Middle stage of a telescopic phone holder in a hand controller.
- Datum: the controller's middle; y up its face, z out of the face.
- It runs in a channel 26.5 mm wide, between a floor at z −20.4 and shelves at z −14.5, and draws out 37.3 mm toward −y.
- Out-stop: fixed piers at |x| > 13.3, their upper ends at y −13.7. Beyond them the channel is 29.4 mm wide.
- Closed, its upper end may reach y 25.5, but must clear spring pegs at |x| < 5.7 above y 23, whose bases are its in-stop.
- Inner stage: a ribbed bar, 21.3 mm wide, underside at z −19.1. It draws out 43.5 mm further. Its ribs stand within |x| 8.7; heels at its upper end, outside the ribs, can stop it at z −17.3 and above.
- Springs pull the inner stage home with 7 N at z −16, and the gripped phone pushes back at z −8.5. It must not lift out.
- 200,000 a year.

The part has to guide one bar and be guided itself in 5.9 mm of height, so it is a shallow channel: a 1.1 mm floor between two rails, 2.2 mm wide. It is 26 mm wide and 5.7 mm high, which leaves 0.1 mm under the floor and over the rails. ABS is stiff enough, and the part is moulded.

At the upper end, ears widen the rails by 1.5 mm a side. They meet the piers after 37.3 mm.

At the mouth, two lips reach in over the bar's edges. They hold it down against the tilting moment of springs and phone, 7 × 7.5 = 53 N·mm, and its heels run against them at full travel. Lips like these would normally need slides in the mould. I cut a window through the floor under each, so the core reaches their undersides and the mould opens straight.

A notch in the floor's upper end clears the spring pegs when the holder is shut, and its edge stops on their bases.

The part in FreeCAD (millimetres):

```python
"""Holder slide. Two rails on a floor, with lips at their mouth and ears at their end; windows under the lips keep the mould straight."""

import FreeCAD as App
import Part
from FreeCAD import Vector
from math import radians, tan

wall = 1.1
case_seam = -14.5
slide_y = (-27, 25.2)
slide_z = -20.3
slide_half = 13
slide_rail = 2.2
slide_ear = 1.6
tongue_half = 8.7
lip_y = (-26.2, -20)
lip_z = -17.35
peg_base = (6.2, 23)


def lean(height, angle):
    return abs(height) * tan(radians(angle))


def rect(x0, x1, y0, y1):
    return [(x0, y0), (x1, y0), (x1, y1), (x0, y1)]


def outline(corners, z=0.0, inset=0.0):
    """The points at height z of counterclockwise corners (x, y), drawn inset inside them."""
    points = [Vector(x, y, z) for x, y in corners]
    ring = []
    for k, point in enumerate(points):
        a = (point - points[k - 1]).normalize()
        b = (points[(k + 1) % len(points)] - point).normalize()
        ring.append(point + Vector(-a.y - b.y, a.x + b.x, 0) * (inset / (1 + a.dot(b))))
    return ring


def prism(corners, z0, z1, angle):
    """An extrusion that has its full size at z0 and narrows toward z1 by the draft."""
    lower = outline(corners, z0)
    upper = outline(corners, z1, lean(z1 - z0, angle))
    rings = [lower, upper]
    for k in range(len(corners)):
        n = (k + 1) % len(corners)
        rings.append([lower[k], lower[n], upper[n], upper[k]])
    faces = [Part.Face(Part.makePolygon(ring + ring[:1])) for ring in rings]
    return Part.makeSolid(Part.makeShell(faces))


def block(x0, x1, y0, y1, z0, z1):
    return Part.makeBox(x1 - x0, y1 - y0, z1 - z0, Vector(x0, y0, z0))


def pair(solid):
    """A feature and its mirror image."""
    return [solid, solid.mirror(Vector(0, 0, 0), Vector(1, 0, 0))]


def peg_notch(z):
    """Both stages close against the bases of the springs' pegs."""
    return prism(rect(-peg_base[0], peg_base[0], peg_base[1], slide_y[1] + 1), z, case_seam, -0.6)


def slide_windows():
    return pair(block(tongue_half + 0.15, slide_half - slide_rail + 0.1, *lip_y, slide_z, lip_z))


(y0, y1), inner = slide_y, slide_half - slide_rail
floor = prism(rect(-slide_half, slide_half, y0, y1), slide_z, slide_z + wall, 0.6)
rails = pair(prism([(slide_half, y0), (slide_half, y1 - slide_ear), (slide_half + 1.5, y1 - slide_ear), (slide_half + 1.5, y1), (inner, y1), (inner, y0)], slide_z, case_seam - 0.1, 0.6))
lips = pair(block(tongue_half + 0.3, slide_half - 0.6, lip_y[0] + 0.05, lip_y[1] - 0.05, lip_z, lip_z + 2.3))

slide = floor.multiFuse(rails + lips).removeSplitter()
for tool in [*slide_windows(), peg_notch(slide_z)]:
    slide = slide.cut(tool)

result = slide.removeSplitter()
Part.show(result)
```
